Design the seat that fixes a tail servo in a robot fish's hull. Datum: its shaft, x forward, z up.

- Servo: 14 mm wide, x −7.5 to 22, base z −17, ears z 0, screws at x −10.25 and 24.75. Its lead leaves aft at z −12, then left.
- Hull: cheeks 14 mm apart, reaching forward to x 7.5 (the left one only to −1.5 between z −8.5 and 5.5, and to −16.5 between z −15 and −8.5, where the lead passes), with ledges at z 0.15 aft of x −16.5; both with 3.7 mm sockets at (−20.5, −15.5); M3 bolt across at (−22.5, −10); screw pilot in the right one at (−16.5, −4.5).
- A 7 mm bush sits under the shaft, flange at z −19.
- The tail's fork sweeps past at radius 29. Its stop lug (radius 12.5 to 17.5, aft to 18° left, up to z −17.5) swings 40° each way. The canister starts at x 29.
- A 3.4 mm moving lead is tied at (21, 2.5), 12 mm to the right.
- Stall torque 0.78 N m; in a knock, 250 N sideways on the bush. Wet. 60 a year.

Servo pocket, lug track and tie point would take many milling set-ups, so this is printed in PA12, with only the bush's seat reamed.

The body is 14 mm wide, exactly the servo's width. The cheeks therefore hold the servo's flanks beside its shaft, the front ear's screw holds the end that juts out ahead of them, and the seat needs no side walls. Its ends are cut to a radius of 27.5 mm, which clears the fork by 1.5 mm and the canister too.

A 2 mm floor under the servo carries the bush; a knock presses there with 250/(7 × 1.3) = 27 MPa. Behind the servo, a heel takes the fixings: a 3.5 mm peg reaching 3 mm into each cheek, a sunk screw into the right one, and a hole for the cross bolt. The cheeks hold its flat sides and so take the stall torque.

The lug's track runs under the heel, with a straight channel through which the lug enters at assembly. A side lug, 2.3 mm thick, holds the tie.

The model, in build123d:

```python
"""Front cradle. Seat of the front servo, which slides in from the left with its case forward. Drawn from the servo's axis, as the servo is.
Its heel is pegged to both cheeks and screwed to the right one, and the cheek bolt passes through it.
Here x runs forward and +y is left. Places in the hull count x aft from its nose, with the shaft at J1_X.
LEFT and RIGHT are named in the hull's axes too, half a turn round: LEFT (-y) is the cradle's right side."""

import math
from build123d import *

GAP = 0.3                      # play round printed seats
CUT = Mode.SUBTRACT
BOLTS = [(44.5, 37, 20), (83, 55, 30), (185.5, 58, 25), (257.5, 71, 8), (252, 35, 20),
         (245.5, -10, 25), (247.5, -42, 8), (179.5, -54, 25), (53.5, -38.5, 20)]
CHEEK_BOLT = BOLTS[5][:2]
M3_CLEAR = 3.4
J1_X = 223
J1_RANGE = 35
ARM_TOP = 22.5
ARM_BOTTOM = -28.5
ARM_T = 8
J1_STOP, STOP_R, STOP_ANGLE, STOP_H = J1_RANGE + 5, (12.5, 17.5), 18, 3
STOP_PLAY, STOP_WAY = 0.8, 0.5             # round the lug in its track, and beside it on its way in
SERVO_X, SERVO_W, SERVO_Z = (-7.5, 22), 14, (-17, 5, 9.5, 15.5, 19)        # base, shoulder, gear cover, neck, top of the spline
SERVO_PLAY = 0.2
EAR_L, EAR_W, EAR_Z, EAR_T, EAR_PILOT, EAR_SCREW_L = 5.25, 12, 0, 2, 1.7, 8
EAR_HOLES = (SERVO_X[0] - 2.75, SERVO_X[1] + 2.75)
BOOT = (3, 5.5, 5)
LEAD_Z = -12
FLOOR_Z = -19                              # underside of the seat
BUSH_SEAT_D = 7
CRADLE_R, CRADLE_SCREW, CRADLE_PEG, CRADLE_PEG_D = 27.5, (239.5, -4.5), (243.5, -15.5), 3.5     # x, z in the hull
CRADLE_SCREW_Y, CRADLE_PEG_L = 4, 3
BRAID_D = 3.4
CRADLE_TIE = (202, 12, 2.5)
TIE_W = 2.5
TIE_T = 1
TIE_BRIDGE = 2.3


def block(x0, x1, y0, y1, z0, z1, mode=Mode.ADD):
    with Locations(((x0 + x1) / 2, (y0 + y1) / 2, (z0 + z1) / 2)):
        Box(abs(x1 - x0), abs(y1 - y0), abs(z1 - z0), mode=mode)


def rod(start, way, d, length, mode=Mode.ADD):
    with Locations(Plane(start, z_dir=way)):
        Cylinder(d / 2, length, align=(Align.CENTER, Align.CENTER, Align.MIN), mode=mode)


def lead_in(mouth, way, d, size=0.4):
    """A 45 degree chamfer at the mouth of a bore that runs along way."""
    with Locations(Plane(mouth, z_dir=way)):
        Cone(d / 2 + size, d / 2 - 0.2, size + 0.2, align=(Align.CENTER, Align.CENTER, Align.MIN), mode=CUT)


def stop_sector(swing=0, play=0):
    """The fork's stop lug, drawn in the hull's axes, with x aft; with a swing to each side, its track."""
    with BuildPart() as sector:
        with BuildSketch(Plane.XZ.rotated((0, 0, -STOP_ANGLE - swing))):
            with Locations((STOP_R[0] - play, ARM_BOTTOM + ARM_T)):
                Rectangle(STOP_R[1] - STOP_R[0] + 2 * play, STOP_H + play, align=Align.MIN)
        revolve(axis=Axis.Z, revolution_arc=STOP_ANGLE + 2 * swing)
    return sector.part


def stop_track():
    return stop_sector(J1_STOP, STOP_PLAY)


def side(y):
    """The plane at y with sketch axes x and z; its normal points to -y, the cradle's right."""
    return Plane.XZ.offset(-y)


UP = (0, 0, 1)
LEFT = (0, -1, 0)
RIGHT = (0, 1, 0)


def servo_seat(at):
    """Cuts the pocket for a servo whose output stands at x = at: case, ears, screw pilots and the idler bush's seat"""
    x0, x1, half = at + SERVO_X[0] - SERVO_PLAY, at + SERVO_X[1] + SERVO_PLAY, SERVO_W / 2 + SERVO_PLAY
    block(x0, x1, -half, half, SERVO_Z[0], ARM_TOP, CUT)
    block(x0 - EAR_L, x1 + EAR_L, -EAR_W / 2 - SERVO_PLAY, EAR_W / 2 + SERVO_PLAY, EAR_Z, ARM_TOP, CUT)
    with Locations(*[(at + x, 0, EAR_Z) for x in EAR_HOLES]):
        Cylinder(EAR_PILOT / 2, EAR_SCREW_L - EAR_T + 1, align=(Align.CENTER, Align.CENTER, Align.MAX), mode=CUT)
    rod((at, 0, FLOOR_Z), UP, BUSH_SEAT_D, SERVO_Z[0] - FLOOR_Z, CUT)
    lead_in((at, 0, FLOOR_Z), UP, BUSH_SEAT_D, 0.3)


half = SERVO_W / 2
with BuildPart() as cradle:
    block(-CRADLE_R, SERVO_X[1] + EAR_L, -half, half, FLOOR_Z, EAR_Z)
    chamfer(cradle.edges().filter_by(Axis.X).group_by(Axis.Z)[-1], 0.5)      # leads the cheeks' ledges on
    rod((0, 0, FLOOR_Z), UP, 2 * CRADLE_R, EAR_Z - FLOOR_Z, Mode.INTERSECT)
    with BuildSketch(side(0)):
        with Locations((J1_X - CRADLE_PEG[0], CRADLE_PEG[1])):
            Circle(CRADLE_PEG_D / 2)
    extrude(amount=half + CRADLE_PEG_L, both=True)
    chamfer(cradle.edges().filter_by(GeomType.CIRCLE).filter_by(lambda e: abs(e.center().Y) > half + 1), 0.5)
    servo_seat(0)
    block(SERVO_X[0] - 9, SERVO_X[0], -BOOT[1] / 2 - GAP, half, LEAD_Z - BOOT[2] / 2 - GAP, LEAD_Z + BOOT[2] / 2 + GAP, CUT)      # way for boot and lead
    rod((J1_X - CHEEK_BOLT[0], half, CHEEK_BOLT[1]), LEFT, M3_CLEAR, SERVO_W, CUT)
    with Locations(Plane((J1_X - CRADLE_SCREW[0], half, CRADLE_SCREW[1]), z_dir=RIGHT)):
        CounterBoreHole(1.55, 3.1, half + CRADLE_SCREW_Y)

    # The stop lug's track, and the channel by which the lug enters it as the cradle slides into the fork
    add(Rot(Z=180) * stop_track(), mode=CUT)
    lug_w = STOP_R[1] * math.sin(math.radians(STOP_ANGLE))
    block(-CRADLE_R, -sum(STOP_R) / 2, -STOP_WAY, lug_w + STOP_WAY, FLOOR_Z, ARM_BOTTOM + ARM_T + STOP_H + STOP_PLAY, CUT)

    # The lug that the moving lead is tied to; it falls away from the lead below the tie
    x, y, z = J1_X - CRADLE_TIE[0] + BRAID_D / 2, -CRADLE_TIE[1], CRADLE_TIE[2]
    with BuildSketch(side(-half)) as lug:
        with Locations((x, z + 3)):
            Rectangle(TIE_BRIDGE, 12, align=(Align.MIN, Align.MAX))
        fillet(lug.vertices().group_by(Axis.X)[0], 1.5)
    extrude(amount=BRAID_D / 2 - y - half)
    block(x - 1, x + TIE_BRIDGE + 1, y + BRAID_D / 2, y + BRAID_D / 2 + TIE_T + GAP, z - TIE_W / 2 - GAP, z + TIE_W / 2 + GAP, CUT)

result = cradle.part
```
